Rinse liquid drops from a nozzle into a waste trough in a laboratory robot, and dilute acid runs in from a bay at its front; the trough needs a lid that also holds it down and can be taken off for cleaning. Datum is the left of two upright rods, at its top: the second rod stands 251 mm to the right, and both have M5 threads 15 mm deep. The trough's rim is level with the rods and reaches from 17 to 239 mm across, 60 mm forward and 10 mm back. The nozzle stops 35 mm up, above a point 27 mm to the right. A metal strip 1.5 mm thick lies on the lid, held by a knob on the left rod and an M4 thumb screw at 123 mm, 3 mm back. A robot arm passes 29 mm up. A pane stands 15 mm behind the rods. Needed: 60 a year.

Polypropylene stands the acid and needs no coating. The lid is 272 x 47 mm, milled from 25 mm sheet to 21.5 mm. With the strip on top it stays 6 mm under the arm. It covers the back of the trough, where the nozzle drops, and leaves the front 26 mm open.

Under the nozzle is a 6 mm hole. Its 21.5 mm length leads the drops down into the trough and keeps splashes in.

On the left rod the lid has a plain 5.5 mm hole for the knob's stud, which clamps strip and lid together. On the right a screw head is sunk 13.5 mm, under the strip. That leaves 8 mm of plastic below it, and an M5 x 20 screw reaches 12 mm into the rod. The thumb screw has a thread 10 mm deep in the plastic itself, enough to hold a light strip.

CAD program (FreeCAD, mm):

```python
"""Station bar. The trough's lid. The datum, the left rod's top, is at (-285, 605, 280); x runs to the right, y back, z up."""

import FreeCAD as App
import Part
from FreeCAD import Vector

NZ = Vector(0, 0, -1)
PITCH = {2.5: 0.45, 3: 0.5, 4: 0.7, 5: 0.8, 6: 1, 6.35: 0.907, 10: 1}  # 6.35: 1/4-28 flat-bottom fluid port; 10: M10 x 1
CLEAR = {2.5: 2.9, 3: 3.4, 4: 4.5, 5: 5.5, 10: 10.5}
SINK = {3: 6, 4: 8, 5: 10}  # counterbores
SHEET = 1.5
STAND_TOP = 185
RODS = [(-285, 605), (-34, 605)]
TROUGH_Z = (STAND_TOP + SHEET, 280)
BAR_X, BAR_Y, BAR_TOP = (-297, -25), (571, 618), 301.5
WASTE_HOLE, STRIP_KNOB = (-258, 605), (-162, 608)


def on_z(z, points):
    return [Vector(x, y, z) for x, y in points]


def drill(shape, points, way, d, depth):
    for p in points:
        shape = shape.cut(Part.makeCylinder(d / 2, depth, p, way))
    return shape


def tap(shape, points, way, m, depth):
    """Blind tapped holes: the core hole goes three pitches deeper and ends in the drill's point."""
    core, end = (m - PITCH[m]) / 2, depth + 3 * PITCH[m]
    shape = drill(shape, points, way, m, depth)
    shape = drill(shape, points, way, 2 * core, end)
    for p in points:
        shape = shape.cut(Part.makeCone(core, 0, 0.6 * core, p + way * end, way))
    return shape


def counterbore(shape, points, way, m, sink, depth):
    shape = drill(shape, points, way, SINK[m], sink)
    return drill(shape, points, way, CLEAR[m], depth)


def upright_edges(shape, corners):
    """The edges along z that stand on the corners (x, y)."""
    return [
        e for e in shape.Edges
        if e.BoundBox.ZLength > 1
        and any(abs(e.CenterOfMass.x - x) < 0.01 and abs(e.CenterOfMass.y - y) < 0.01 for x, y in corners)
    ]


thick = BAR_TOP - TROUGH_Z[1]
bar = Part.makeBox(BAR_X[1] - BAR_X[0], BAR_Y[1] - BAR_Y[0], thick, Vector(BAR_X[0], BAR_Y[0], TROUGH_Z[1]))
bar = bar.makeFillet(10, upright_edges(bar, [(BAR_X[0], BAR_Y[0])]))
bar = bar.makeFillet(3, upright_edges(bar, [(BAR_X[1], BAR_Y[0]), (BAR_X[1], BAR_Y[1]), (BAR_X[0], BAR_Y[1])]))
bar = drill(bar, on_z(BAR_TOP, RODS[:1]), NZ, CLEAR[5], thick)
bar = counterbore(bar, on_z(BAR_TOP, RODS[1:]), NZ, 5, 13.5, thick)
bar = drill(bar, on_z(BAR_TOP, [WASTE_HOLE]), NZ, 6, thick)
bar = tap(bar, on_z(BAR_TOP, [STRIP_KNOB]), NZ, 4, 10)

result = bar
Part.show(result)
```
